Fixed front half of a pool robot's top, and its carrying grip. Coordinates in mm: x rearward from the middle, y sideways, z above the floor.
- Lift: 150 N upward at x −101, y 0.
- Shell opening: front edge x −121, curving to −96 at the corners, sides y ±128.
- Shell supports, each with a hole for a 3.5 mm screw from below: (−106.5, ±62, 226), (−76, ±118, 227), (16, ±118, 218).
- Lid: meets it at x 37, rests on it at z 219, y ±60 to ±92. Two latch hooks catch at z 205, y ±20 to ±34.
- Hand room: x −85 to −55, 100 wide; its trough hangs at (−74, ±61, 228).
- Pump outlet: x −11, grille 68 across, seat z 222; duct held at four points, radius 43.
- Charging socket: M20 shank at (−42, −96), z 242. The tether of its cap is held in a 2 mm hole at (−16, −98).
- Start button: 27 × 17 at (−40, 105). Its switch hangs from two 2.9 mm screws at x −60 and −20, y 105, z 232.
- Sun, pool water. 30,000 a year.

The panel lies in the sun and is the face of the product, so it is ASA, moulded with a 3 mm skin. All screws come from below and leave the outside free of their heads.

The strip between the front edge and the hand room, about 35 mm wide, is the grip. A skin alone would fold there, so a cross rib runs under its rear edge from side to side, down to z 234, and two shorter ribs in front of it stiffen the middle. Two of the six screw bosses stand right beside the grip, at y ±62, and short ribs tie them to the cross rib. The lift then goes into the shell close to the hand.

A cross rib of 2.8 mm would be 3.1 to 3.3 mm thick where it meets the 3 mm skin, and would draw a sunken line across the visible face. So the ribs of the grip are 1.5 mm at their tips with 0.6° of draft, which gives at most 1.8 mm at the skin. One of the two shorter ribs stands only 6 mm in front of the cross rib, and makes up for the section that this costs. Both end at y ±47, clear of the trough's walls.

The fingers can't bear on the bare tips of the ribs: 150 N on the 1.5 mm cross rib, over a hand 80 mm wide, would be 1.25 N/mm² on square edges, which hurts. So a smooth ASA plate, 95 × 30 × 3 mm with rounded edges, is glued under them from x −115 to −85, before the trough is hung. Over its 30 mm the same hand feels 0.06 N/mm², and has 24 mm for the fingers between plate and trough. All three ribs end at z 234: the flat plate lies on each of them, and the lift at x −101, between the outer two, can't lever it off. The plate is a piece of its own, so the model below shows only the ribs that carry it.

Along the rear edge a rib reaches down to z 205 and is undercut for the latch hooks. Ledges beside it carry the lid.

The socket sits in a 31 mm dish with a flat floor, because the skin is curved there. Collars round grille and button give their snaps and rim an edge to bear on.

The model, in CadQuery:

```python
"""Top panel. The fixed front half of the top; its front edge is the grip bar."""

import math

import cadquery as cq

SIDES = (-1, 1)  # left, right
WALL, SKIN = 2.5, 3  # mouldings in general; the dome
DRAFT, DEEP_DRAFT = 1, 0.6  # degrees: bosses and ribs; deep walls
SEAM = 0.4
ST29 = 2.9
ST35 = 3.5
PILOT = 0.8
POST_D = 8.4


def polar(r, angle, x=0, y=0):
    return x + r * math.cos(math.radians(angle)), y + r * math.sin(math.radians(angle))


RIDGE = ((-197, 112), (-189, 135), (-175, 168), (-157, 200), (-135, 227), (-112, 245), (-87, 251), (-50, 250), (-10, 245),
         (37, 235), (76, 222), (109, 206), (139, 183), (161, 155), (175, 125), (180, 103), (182, 84), (183, 68))
CROWN = ((0, 11), (0.24, 11), (0.42, 7), (0.6, 6), (0.85, 1), (1, 0.5))
EDGE_R = ((0, 27), (0.17, 24), (0.36, 7), (1, 7))
FAN_Z, DOME_SECTIONS = 55, 24
DOME_Y, WAIST_Z, SIDE_LEAN = 140, 188, 5.5
BAND = ((-84, 244, 52), (-48, 243, 55), (-10, 238, 56), (37, 227, 57), (80, 211, 60), (112, 195, 65), (140, 175, 72), (162, 148, 80),
        (176, 123, 89), (184, 106, 94))  # the sunken middle band: x, z, half width
BAND_FLANK = 2.4  # run of its flanks for each mm of depth
LAP = 4
SEAM_X, SEAM_Y, SEAM_Z, PANEL_FRONT, PANEL_CORNER = 37, 128, 230, (-121, -96), 14
GRIP_Z, GRIP_Y, GRIP_X = 207, 49, (-85, -54)  # floor of the grip well, half width, its opening in the top
PANEL_SCREWS = ((-106.5, 62, 226, 180), (-76, 118, 227, 90), (16, 118, 218, 90))  # x, y, z, the way to the shell's skin
WELL_EAR, WELL_EAR_Z = (-74, 61), 228
REST_Y, REST_Z = (60, 92), 219
KEEPER_Z = 205
HOOK_Y = (20, 34)
SOCKET_AT = (-42, -96)
SOCKET_Z = 242
SOCKET_DISH = 31
SOCKET_SHANK = 20  # M20 x 1.5: hole and nut pass over the plug of its lead
TETHER_AT = (SOCKET_AT[0] + 26, SOCKET_AT[1] - 2)
BUTTON_AT = (-40, 105)
BUTTON_Z = 247
BUTTON_L = 27
BUTTON_W = 17
BUTTON_H = 9
SWITCH_Z = 232
SWITCH_EARS = 20
PUMP_X = -11
GRILLE_SEAT = 222
GRILLE_D = 68
DUCT_EAR_R = 43
DUCT_EARS = (125, 235, 45, 315)
DUCT_EAR_Z = GRILLE_SEAT - WALL
COLLAR_Z = 2


def slope(angle):
    return math.tan(math.radians(angle))


def joined(*solids):
    """Several features as one body."""
    stack = cq.Workplane()
    for solid in solids:
        stack.add(solid)
    return stack.combine()


def post(d, root, tip, x=0, y=0, draft=DRAFT):
    """A round boss or core pin along z, d across at its tip."""
    corners = [(0, root), (d / 2 + abs(tip - root) * slope(draft), root), (d / 2, tip), (0, tip)]
    return cq.Workplane("XZ").polyline(corners).close().revolve(360, (0, 0), (0, 1)).translate((x, y, 0))


def rod(d, z0, z1, x=0, y=0):
    return post(d, z0, z1, x, y, draft=0)


def pilot(screw, mouth, end, x=0, y=0):
    """The cored hole for a thread-forming screw."""
    depth = abs(end - mouth)
    return post(screw * PILOT - 2 * (depth - min(depth / 2, 6)) * slope(DEEP_DRAFT), mouth, end, x, y, DEEP_DRAFT)


def ruled(*plans):
    return cq.Workplane(obj=cq.Solid.makeLoft([plan.val() for plan in plans], True))


def rib(x0, x1, y0, y1, root, tip, draft=DRAFT):
    """A block along z with these sizes at its tip, wider at its root."""
    grow = abs(tip - root) * slope(draft)
    return (
        cq.Workplane("XY", origin=((x0 + x1) / 2, (y0 + y1) / 2, root))
        .rect(x1 - x0 + 2 * grow, y1 - y0 + 2 * grow)
        .workplane(offset=tip - root)
        .rect(x1 - x0, y1 - y0)
        .loft(ruled=True)
    )


def across(corners, y):
    """An (x, z) outline drawn from -y to y."""
    return cq.Workplane("XZ", origin=(0, y, 0)).polyline(corners).close().extrude(2 * y)


def button_oval(grow0, z0, grow1, z1):
    """The button's outline, grown by grow0 at z0 and by grow1 at z1."""
    return (
        cq.Workplane("XY", origin=(*BUTTON_AT, z0))
        .slot2D(BUTTON_L + grow0, BUTTON_W + grow0)
        .workplane(offset=z1 - z0)
        .slot2D(BUTTON_L + grow1, BUTTON_W + grow1)
        .loft(ruled=True)
    )


def both(*solids):
    """Features of the right side, and their mirror images on the left."""
    return [*solids, *(s.mirror("XZ") for s in solids)]


def blend(rows, t):
    (a, u), (b, v) = next(pair for pair in zip(rows, rows[1:]) if t <= pair[1][0])
    f = (t - a) / (b - a)
    return u + (v - u) * f * f * (3 - 2 * f)


def dome_section(ridge, t, inset):
    """A cut through the dome's fan axis: crowned top, rounded edges, leaning sides."""
    centre = cq.Vector(0, 0, FAN_Z)
    reach = ridge.positionAt(t) - centre
    out = reach.normalized()
    top = reach.Length - inset / out.cross(ridge.tangentAt(t)).Length
    crown, edge_r = blend(CROWN, t) / SEAM_Y**2, blend(EDGE_R, t) - 0.8 * inset

    def side(r):
        return DOME_Y - inset - slope(SIDE_LEAN) * (FAN_Z + r * out.z - WAIST_Z)

    def at(y, r):
        return centre + out * r + cq.Vector(0, y, 0)

    start = side(top - crown * SEAM_Y**2) - edge_r
    brow = top - crown * start**2
    knee = brow - 2 * crown * start * edge_r
    edges = [cq.Edge.makeBezier([at(-start, brow), at(0, 2 * top - brow), at(start, brow)]),
             cq.Edge.makeLine(at(-side(15), 15), at(side(15), 15))]
    for s in SIDES:
        edges += [cq.Edge.makeBezier([at(s * start, brow), at(s * side(knee), knee), at(s * side(knee - edge_r), knee - edge_r)]),
                  cq.Edge.makeLine(at(s * side(knee - edge_r), knee - edge_r), at(s * side(15), 15))]
    return cq.Wire.assembleEdges(edges)


def plain_dome(inset):
    ridge = cq.Edge.makeSpline([cq.Vector(x, 0, z) for x, z in RIDGE])
    return cq.Workplane(obj=cq.Solid.makeLoft([dome_section(ridge, k / (DOME_SECTIONS - 1), inset) for k in range(DOME_SECTIONS)]))


def dome(inset):
    """The dome with its sunken band, that far under the outer face."""
    floor, sections, rise = cq.Edge.makeSpline([cq.Vector(x, y, z) for x, z, y in BAND]), [], 12
    for k in range(14):
        p, way = floor.positionAt(k / 13), floor.tangentAt(k / 13)
        out = cq.Vector(-way.z, 0, way.x).normalized()
        low = cq.Vector(p.x - inset * (k == 0), 0, p.z) - out * inset
        high = low + out * rise - cq.Vector(5 * (k == 0), 0, 0)
        y = p.y + inset * 0.2
        low_side, high_side = cq.Vector(0, y, 0), cq.Vector(0, y + rise * BAND_FLANK, 0)
        sections.append(cq.Wire.makePolygon([low - low_side, low + low_side, high + high_side, high - high_side], close=True))
    return plain_dome(inset).cut(cq.Workplane(obj=cq.Solid.makeLoft(sections)))


def top_opening(grow, rear, low=70):
    """The room of top panel and lid in the shell, as far back as rear; it widens upward."""
    def plan(z):
        g = grow + (z - 240) * slope(0.7)
        nose, corner, y, r = PANEL_FRONT[0] - g, PANEL_FRONT[1], SEAM_Y + g, PANEL_CORNER + g
        centre = (corner + PANEL_CORNER - 4, SEAM_Y - PANEL_CORNER)
        far = ((centre[0] - nose - r) ** 2 + centre[1] ** 2) / (2 * (centre[0] - nose - r))  # from the corner's centre to the front arc's
        angle = math.degrees(math.atan2(centre[1], centre[0] - nose - r - far))
        mid, end = polar(r, (90 + angle) / 2, *centre), polar(r, angle, *centre)
        return (
            cq.Workplane("XY", origin=(0, 0, z))
            .moveTo(rear, y)
            .lineTo(centre[0], y)
            .threePointArc(mid, end)
            .threePointArc((nose, 0), (end[0], -end[1]))
            .threePointArc((mid[0], -mid[1]), (centre[0], -y))
            .lineTo(rear, -y)
            .close()
        )
    return ruled(plan(low), plan(300))


def grip_plan(z, grow, front=-200):
    rear, y, r = GRIP_X[1] - 3 + grow, GRIP_Y + grow, 4 + grow
    return (
        cq.Workplane("XY", origin=(0, 0, z))
        .moveTo(front - grow, -y)
        .lineTo(rear - r, -y)
        .tangentArcPoint((rear, r - y), relative=False)
        .lineTo(rear, y - r)
        .tangentArcPoint((rear - r, y), relative=False)
        .lineTo(front - grow, y)
        .close()
    )


def grip_room(front=-200):
    """The hollow behind and under the grip bar."""
    return ruled(grip_plan(GRIP_Z, 0, front), grip_plan(GRIP_Z + 90, 90 * slope(2.5), front))


def behind_seam(gap):
    """What lies behind the seam between top panel and lid, which leans with their draft."""
    def x(z):
        return SEAM_X + gap + (SEAM_Z - z) * slope(DEEP_DRAFT)
    return across([(x(0), 0), (250, 0), (250, 300), (x(300), 300)], 200)


def duct_ears():
    return [polar(DUCT_EAR_R, a, PUMP_X) for a in DUCT_EARS]


edge = SEAM_X - SEAM / 2
panel = dome(0).cut(dome(SKIN))

# Under the skin: bosses, the ribs of the grip bar, the keeper of the latch, collars for grille, socket and button
bosses = both(*(post(POST_D, 260, z, x, y) for x, y, z, _ in PANEL_SCREWS), post(6.5, 260, WELL_EAR_Z, *WELL_EAR))
bosses += [post(6, 260, DUCT_EAR_Z, x, y) for x, y in duct_ears()]
bosses += [post(6.5, 260, SWITCH_Z, BUTTON_AT[0] + s * SWITCH_EARS, BUTTON_AT[1]) for s in SIDES]
# Three ribs of the grip end level, for the plate that is glued under them; they are thin, so that the skin shows no sink marks
ribs = [rib(GRIP_X[0] - 5, GRIP_X[0] - 3.5, -122, 122, 260, 234, draft=DEEP_DRAFT),
        *(rib(x, x + 1.5, -GRIP_Y + 2, GRIP_Y - 2, 260, 234, draft=DEEP_DRAFT) for x in (GRIP_X[0] - 11, -114)),
        rib(edge - 2.2, edge + 1, -HOOK_Y[1] - 18, HOOK_Y[1] + 18, 260, KEEPER_Z, draft=DEEP_DRAFT),
        rib(edge - 2, edge + 1, -122, 122, 260, REST_Z - WALL),
        *both(rib(PANEL_SCREWS[0][0], GRIP_X[0] - 4, PANEL_SCREWS[0][1] - 0.75, PANEL_SCREWS[0][1] + 0.75, 260, 234.5, draft=DEEP_DRAFT))]
collars = [post(GRILLE_D + 4.5, 260, GRILLE_SEAT + COLLAR_Z, PUMP_X),
           post(SOCKET_DISH + 6, 260, SOCKET_Z - WALL, *SOCKET_AT, draft=8),
           button_oval(5.4, 260, 4.4, BUTTON_Z - BUTTON_H)]
panel = panel.union(dome(SKIN / 2).intersect(joined(*bosses, *ribs, *collars)))
panel = panel.intersect(top_opening(-SEAM, 250, low=200).cut(behind_seam(-SEAM / 2)))

for ledge in both(rib(edge - 1.5, edge + LAP, *REST_Y, REST_Z - WALL, REST_Z)):  # ledges on which the lid lies
    panel = panel.union(ledge)

panel = (
    panel.cut(post(SOCKET_DISH, SOCKET_Z + 10, SOCKET_Z, *SOCKET_AT, draft=25))
    .cut(across([(edge - 0.6, KEEPER_Z), (edge - 4, KEEPER_Z + 3.4), (edge - 4, KEEPER_Z)], 70))
    .cut(grip_room(front=GRIP_X[0] + 1.5))
    .cut(post(GRILLE_D + SEAM, 260, GRILLE_SEAT, PUMP_X))
    .cut(rod(SOCKET_SHANK + 0.3, 230, 260, *SOCKET_AT))
    .cut(button_oval(0.5, BUTTON_Z - 10, 1, 260))
)

pilots = [*both(*(pilot(ST35, z, 246, x, y) for x, y, z, _ in PANEL_SCREWS), pilot(ST29, WELL_EAR_Z, 248, *WELL_EAR)),
          *(pilot(ST29, DUCT_EAR_Z, 242, x, y) for x, y in duct_ears()),
          *(pilot(ST29, SWITCH_Z, 246, BUTTON_AT[0] + s * SWITCH_EARS, BUTTON_AT[1]) for s in SIDES)]
panel = panel.cut(dome(SKIN - 0.8).intersect(joined(*pilots))).cut(rod(2, 230, 260, *TETHER_AT))

result = panel
```
